- Turns with a reducer and pushes a link that tilts a robot's forearm.
- All depths count from the reducer's output face. That face has a 110 mm pilot, 4 mm high, and six M16 screws that come through it on a 160 mm circle.
- The link's pin lies 170 mm from the reducer's axis. Its 48 mm shoulder sits at 68 mm depth, with a shank of 40.05 mm diameter and 58 mm length behind it. An M8 thread in the shank's end is free to use.
- The link's near face is at 72 mm and its middle at 98 mm.
- A fixed wall runs 4 mm behind the output face.
- Peak load from the link: 35 kN, of which 31 kN can act along the crank.
- At the end of travel a rubber buffer meets the round side of the pin's boss, 37 mm from the pin's axis.
- 300 a year, in a paint booth.

What strains this crank is the offset of the link. The arm's plate is 32 mm thick, so its middle lies 82 mm from the link's, and 31 kN × 82 mm bends it sideways with 2.5 kN m. Beside the boss the plate is 111 mm wide, which gives about 134 MPa, or 143 MPa with the direct pull. The link's other 16 kN, across the crank, twists the plate with 1.3 kN m. That adds 43 MPa of shear and makes about 161 MPa in all. Cast aluminium would have little left for fatigue, so I take ductile iron, sand cast.

The hub is drawn out 14 mm away from the pin, because the screws on that side need metal round them too. Its six M16 threads run right through the plate, and a large hole in the middle saves weight where little stress passes.

The boss rises to the pin's shoulder at 68 mm. Its bore is 40 mm, so the pin presses in with 0.05 mm. That takes about 60 kN, so a press must push it home; an M8 screw can't draw it. A countersunk M8 screw from behind then holds it there and stays flush, clear of the wall. The boss keeps a 37 mm radius for the buffer.

The boss meets the plate just where the plate is strained most, and a crack could start in a sharp inner corner there. So a 5 mm fillet runs round the boss's foot. On the side away from the hub, only 1.3 mm of plate stands out past the boss, so the plate's edge cuts the fillet short; little stress passes there. The buffer starts 3 mm above the plate, where the fillet stands out only 0.4 mm, so it hardly touches it.

The part in FreeCAD (millimetres):

```python
"""Crank. The origin lies on the reducer's axis, level with the link's middle: the output face is at y = -98, and depth runs toward +y."""

import math
import FreeCAD as App
import Part
from FreeCAD import Vector

LEVER = 170
STOCK, DRAFT = 3, 1.2  # machining stock and draft of the sand castings
SLOPE = math.tan(math.radians(DRAFT))
EDGE = 0.5  # lead-in on turned edges and bored seats
CLEARANCE = {3: 3.4, 4: 4.5, 5: 5.5, 6: 6.6, 8: 9, 10: 11, 12: 13.5, 16: 17.5}
OUTPUT_Y = 98
OUTPUT_PILOT = 110
OUTPUT_CIRCLE = 160
CRANK_THICK = 32
EYE_R = 37
FORK_IN = 30
Y = Vector(0, 1, 0)


def polar(radius, angle):
    return radius * math.cos(math.radians(angle)), radius * math.sin(math.radians(angle))


def ring(diameter, count, y):
    """Points evenly spaced on a circle about the y axis."""
    points = []
    for k in range(count):
        x, z = polar(diameter / 2, 360 * k / count)
        points.append(Vector(x, y, z))
    return points


def tapped(at, out, size, depth):
    """A through thread, cut at its nominal diameter."""
    return Part.makeCylinder(size / 2, depth + 2, at + out, out * -1)


def countersunk(at, out, size, depth):
    r, head = CLEARANCE[size] / 2, 2.24 * size + 0.1
    sink = head / 2 - r
    cone = Part.makeCone(head / 2 + 1, r, sink + 1, at + out, out * -1)
    shank = Part.makeCylinder(r, depth - sink, at - out * sink, out * -1)
    return cone.fuse(shank)


def bored(at, out, d, depth):
    """A seat with a flat floor and a lead-in."""
    lead = Part.makeCone(d / 2 + EDGE, d / 2, EDGE, at, out * -1)
    seat = Part.makeCylinder(d / 2, depth - EDGE, at - out * EDGE, out * -1)
    return lead.fuse(seat)


def belt(circles, y):
    """The outline at y round circles (x, z, radius) that are listed anticlockwise."""
    pairs = list(zip(circles, circles[1:] + circles[:1]))
    normals = [math.degrees(math.atan2(b[1] - a[1], b[0] - a[0]) - math.acos((a[2] - b[2]) / math.dist(a[:2], b[:2]))) for a, b in pairs]

    def on(c, angle):
        x, z = polar(c[2], angle)
        return Vector(c[0] + x, y, c[1] + z)

    edges = []
    for (a, b), before, after in zip(pairs, normals[-1:] + normals, normals):
        middle = before + (after - before) % 360 / 2
        edges.append(Part.Arc(on(a, before), on(a, middle), on(a, after)).toShape())
        edges.append(Part.LineSegment(on(a, after), on(b, after)).toShape())
    return Part.Wire(edges)


def drafted(circles, start, end, slope=SLOPE):
    """A prism that narrows from start to end."""
    inset = slope * abs(end - start)
    narrowed = [(x, z, r - inset) for x, z, r in circles]
    return Part.makeLoft([belt(circles, start), belt(narrowed, end)], True, True)


CRANK_R, CRANK_BOSS_Y, CRANK_PIN_D, CRANK_PIN_END = 90, -FORK_IN, 40, -88
BOSS_FILLET = 5  # round the boss's foot, where the plate is strained most
CRANK_BACK = [bored(Vector(0, -OUTPUT_Y, 0), -Y, OUTPUT_PILOT, 5)]
CRANK_BACK += [tapped(p, -Y, 16, CRANK_THICK) for p in ring(OUTPUT_CIRCLE, 6, -OUTPUT_Y)]
CRANK_EYE = bored(Vector(-LEVER, CRANK_BOSS_Y, 0), Y, CRANK_PIN_D, CRANK_BOSS_Y - CRANK_PIN_END + 1)
CRANK_PIN_SCREW = countersunk(Vector(-LEVER, -OUTPUT_Y, 0), -Y, 8, OUTPUT_Y + CRANK_PIN_END)  # holds the pressed pin against its shoulder


def crank_casting():
    # The outline is drawn up to the boss's end, then cleared down to the plate round the boss and its fillet
    outline = [(14, 0, CRANK_R), (-30, 2, CRANK_R - 2), (-LEVER, 0, EYE_R + 2), (-30, -2, CRANK_R - 2)]
    crank = drafted(outline, -OUTPUT_Y - STOCK, CRANK_BOSS_Y + STOCK)
    plate, end = CRANK_THICK - OUTPUT_Y, CRANK_BOSS_Y + STOCK + 1
    foot, height = Vector(-LEVER, plate, 0), end - plate
    boss = Part.makeCone(EYE_R, EYE_R - SLOPE * height, height, foot, Y)
    around = Part.makeCylinder(300, height, foot, Y).cut(boss)
    around = around.makeFillet(BOSS_FILLET, [e for e in around.Edges if abs(e.CenterOfMass.y - plate) < 0.01])
    depth = CRANK_THICK + STOCK
    core = Part.makeCone(46, 46 - 0.1 * depth, depth, Vector(0, plate, 0), -Y)
    return crank.cut(around).cut(core)


crank = crank_casting()
crank = crank.common(Part.makeBox(600, OUTPUT_Y + CRANK_BOSS_Y, 600, Vector(-300, -OUTPUT_Y, -300)))
for tool in [*CRANK_BACK, CRANK_EYE, CRANK_PIN_SCREW]:
    crank = crank.cut(tool)

result = crank.removeSplitter()
Part.show(result)
```
